- Lets one hoist hook, or a 1-tonne shackle, lift an empty air receiver of 72 kg.
- The hook's tip is up to 25 mm thick.
- Design load: 1,500 N, twice the empty weight, roughly square to the surface below and in the upright plane through the vessel's axis.
- It stands on a domed head of 400 mm outside radius, square to the surface, at a point 14° from the pole (97 mm from the axis).
- A threaded socket of 77 mm diameter stands on the pole and must stay free.
- It stays on the vessel for life, in damp air.
- One per vessel, 1,500 a year.

A flat plate on edge does the whole job. It is laser cut from 6 mm S235 and welded to the head, standing in the upright plane of the pull so that the load does not bend it across its thin side. Bare S235 would rust in damp air, so the lug is hot-dip galvanised with the vessel after welding.

The eye is 28 mm, which passes the 25 mm tip, and is centred 28 mm above the head. The rounded top of 22 mm radius leaves 8 mm of steel over the eye. Two such sections shear at 1,500 / (2 x 8 x 6) = 16 MPa.

The flanks run tangent to the round top and spread by 20° a side to a foot about 68 mm long, which gives the weld length on the thin head. The foot is cut to the 400 mm radius, so no gap needs filling. Its inner end stays about 25 mm clear of the socket.

The model, in OpenSCAD:

```openscad
// Lifting lug. Stands along y; its foot is cut to the crown.

$fn = 96;

CROWN_R = 400;
PLATE_T = 6;
// takes a hoist hook or a 1 t shackle
LUG_R = 22;
LUG_EYE_Z = 28;
LUG_EYE_D = 28;
LUG_FLANK = 20;

eps = 0.01;

// round head with flanks that run down tangent to it
module lug_outline() {
    flank = 2 * LUG_EYE_Z;
    arc_step = (180 - 2 * LUG_FLANK) / 56;
    eye = [for (i = [0 : 56])
        let (a = LUG_FLANK + i * arc_step)
        LUG_R * [cos(a), sin(a)]];
    foot = [for (side = [-1, 1])
        [side * (LUG_R * cos(LUG_FLANK) + flank * sin(LUG_FLANK)),
         LUG_R * sin(LUG_FLANK) - flank * cos(LUG_FLANK)]];

    translate([0, LUG_EYE_Z])
        polygon(concat(eye, foot));
}

module lug() {
    difference() {
        linear_extrude(PLATE_T, center = true)
            lug_outline();

        // crown
        translate([0, -CROWN_R, 0])
            cylinder(r = CROWN_R, h = PLATE_T + 2 * eps, center = true, $fn = 720);

        // eye
        translate([0, LUG_EYE_Z, 0])
            cylinder(d = LUG_EYE_D, h = PLATE_T + 2 * eps, center = true);
    }
}

lug();
```
